The blind end of each bore in a small air cylinder needs a tight closure that can be taken out again. All depths run inward from the body's rear face.

The mouth is 17 mm in diameter down to 3.6, then a cone and a 16.5 mm seat to 6.7. A circlip sits in the mouth with its inner face at 2.5. An M5 air port opens into the bore from 6.5 onward and must stay free. With the stroke home, the piston's 12 mm washer stops at 7.2, and its screw head, 7.6 mm across, reaches out to 5.0.

A soft ring, 12.6 mm outside, 8.6 mm inside and 2 mm thick, with a 0.3 mm barb at its foot, belongs on the inner side. Its face must lie 0.3 mm short of the washer. It passes on blows of about 300 N. Proof pressure is 1.05 MPa. Make 6,000 a year.

Between circlip and port there are 4 mm, from 2.5 to 6.5, and the cover uses them all. It is a disc turned from 6061 bar and anodised.

A flange 16.95 mm in diameter and 0.9 mm thick stays in the mouth, and air holds it out against the circlip. The 16.47 mm barrel fits the seat and carries a 14.5 x 1 O-ring in a groove 0.8 mm deep.

The screw head needs room, so an 8.6 mm pocket goes in from the inner face and leaves a 1.5 mm wall, 1 mm clear of the head. Round it, a recess 1.6 mm deep with an undercut holds the soft ring, whose face then lies at 6.9. Between undercut and O-ring groove 0.85 mm of metal remains.

Even a disc only 1.5 mm thick all over, held at its rim, would see 1.24 x 1.05 x 8.5² / 1.5² = 42 MPa at proof pressure.

CAD program (OpenSCAD, mm):

```openscad
// Rear cover. The outer face is z = 0, 2.5 mm inside the body's rear face, and z runs inward.

$fn = 96;
eps = 0.01;

SMALL_EDGE = 0.2;
SINGLE_STROKE = 90;
SINGLE_L = 145;
MOUTH_D = 17;  // a rear cover's O-ring passes the mouth and its circlip groove unsqueezed
REAR_SEAT_D = 16.5;
LEAD_ANGLE = 30;  // of the cone behind the flange, as of the seat's cone
CLIP_MARGIN = 1.5;
CLIP_T = 1;
COVER_SUNK = CLIP_MARGIN + CLIP_T;  // the air holds each cover out against its circlip
BUSH_L = 24;
DUST_SEAL_L = 3;
MAGNET_L = 2;
COVER_RING = [14.5, 1];
SQUEEZE = 0.2;  // of an O-ring's cord
GROOVE_WIDTH = 1.4;
WASHER_T = 1;
BUMPER_D = 12.6;
BUMPER_ID = 8.6;
BUMPER_L = 2;
BUMPER_SUNK = 1;
BUMPER_GAP = 0.3;  // to the piston's washer with the stroke home
BARB = 0.3;  // a bumper snaps into an undercut by this barb
BARB_LAND = 0.2;
BARB_PLAY = 0.1;
BARB_L = BARB + BARB_LAND;
UNDERCUT_W = BARB_L + BARB_PLAY;
LAND = 1;
SEAL_GROOVE_W = 2.6;
WEAR_GROOVE_W = 3;
WEAR_GROOVE_AT = 2 * LAND + SEAL_GROOVE_W;
HEAD_L = WEAR_GROOVE_AT + WEAR_GROOVE_W + LAND;
MAGNET_PLAY = 0.2;
HUB_L = MAGNET_L + MAGNET_PLAY;
PISTON_L = HEAD_L + HUB_L;
FLANGE_D = MOUTH_D - 0.05;
REAR_FLANGE_L = 0.9;
COVER_FIT = 0.03;  // g6 after anodising
REAR_COVER_D = REAR_SEAT_D - COVER_FIT;
REAR_RING_LAND = 0.8;  // O-ring groove to the end of the barrel
BUSH_FLOOR = DUST_SEAL_L + BUSH_L;
BUSH_WALL = 1;
SHORT_BARREL = BUSH_FLOOR + BUSH_WALL;
SEAL_BACK = 4.5;  // part of the front cover's length, which sets the piston's place
SHORT_COVER_L = SHORT_BARREL + SEAL_BACK;
SINGLE_PISTON = COVER_SUNK + SHORT_COVER_L - BUMPER_SUNK + BUMPER_L;  // places along a unit, from its front face
REAR_COVER_L = 4;
REAR_WALL = 1.5;  // the wall lies under the pocket for the piston screw's head
REAR_BUMPER_FLOOR = SINGLE_L - COVER_SUNK
    - (SINGLE_PISTON + SINGLE_STROKE + PISTON_L + WASHER_T + BUMPER_GAP + BUMPER_L);

// Depth and width of the groove for an O-ring.
function ring_groove(ring) = [ring[1] * (1 - SQUEEZE), ring[1] * GROOVE_WIDTH];

// The length of a lead-in that rises by step.
function cone_length(step) = step / tan(LEAD_ANGLE);

// The corners of a cover's flange, and of its cone down to a barrel of radius r.
function cover_flange(flange, r) =
    let (rim = FLANGE_D / 2)
    [[rim - SMALL_EDGE, 0], [rim, SMALL_EDGE], [rim, flange], [r, flange + cone_length(rim - r)]];

// A groove round the z axis with its floor at diameter d.
module groove_cut(d, z, width, outside) {
    rotate_extrude()
        translate([d / 2, z])
            square([(outside - d) / 2 + eps, width]);
}

// The undercut recess for a bumper, from z = top down to z = floor.
module bumper_seat(top, floor) {
    translate([0, 0, floor]) {
        cylinder(d = BUMPER_D, h = top - floor + eps);
        cylinder(d = BUMPER_D + 2 * BARB, h = UNDERCUT_W);
    }
}

r = REAR_COVER_D / 2;
groove = ring_groove(COVER_RING);
depth = groove[0];
width = groove[1];

difference() {
    rotate_extrude()
        polygon(concat(
            [[0, 0]],
            cover_flange(REAR_FLANGE_L, r),
            [[r, REAR_COVER_L - SMALL_EDGE], [r - SMALL_EDGE, REAR_COVER_L], [0, REAR_COVER_L]]
        ));
    groove_cut(REAR_SEAT_D - 2 * depth, REAR_COVER_L - REAR_RING_LAND - width, width, REAR_SEAT_D);
    translate([0, 0, REAR_WALL])
        cylinder(d = BUMPER_ID, h = REAR_COVER_L - REAR_WALL + eps);
    bumper_seat(REAR_COVER_L, REAR_BUMPER_FLOOR);
}
```
